A spare battery pack of 13.3 kg travels standing on its end in an open sheet-metal box on a drone's side. The box is 156 mm wide inside, with walls 204 mm high and 224 mm long; the pack is 134 mm wide and must slide in and out from above by hand. Something has to fill the gap on both sides and keep the pack from knocking against metal at sideways jolts of 2 g. A 25 mm lashing strap hangs down the middle of each long wall and needs its place. Slanted slots, 9 mm wide, run through the long walls on both sides of it, and take away 36% of the metal behind each cushion. Each box takes four cushions, two a wall, so 800 a year, used in rain and frost.

The gap is 156 - 134 = 22 mm, or 11 mm a side. A pad 10 mm thick leaves 1 mm of play a side, so the pack slides in without dragging the pad off, and the strap does the holding.

Each pad is an upright strip, 24 x 120 mm. Two strips a wall leave the middle free for the strap and steady the pack on both sides of it. The 120 mm of height stops it from rocking. At 2 g the pack pushes with 260 N on two pads, 5,760 mm² together. The slots leave 64% of that backed by metal, about 3,700 mm². That makes 0.07 MPa, still light enough for a firm foam. It must be a closed-cell one, as open cells soak up rain and freeze hard.

Steel-rule die cutting from 10 mm sheet suits a flat shape, and the die costs little. The corners have 4 mm radii, because a square corner is where a glued pad starts to peel. There are no holes: glue holds the pad, so no screw head can reach the pack.

The part in CadQuery (millimetres):

```python
"""Holder pad. Four of them narrow a holder to the pack's width"""

import cadquery as cq

PAD_SIZE = (24, 120, 10)
PAD_R = 4

width, height, thickness = PAD_SIZE
result = (
    cq.Workplane("XY")
    .box(width, height, thickness, centered=(True, True, False))
    .edges("|Z")
    .fillet(PAD_R)
)
```
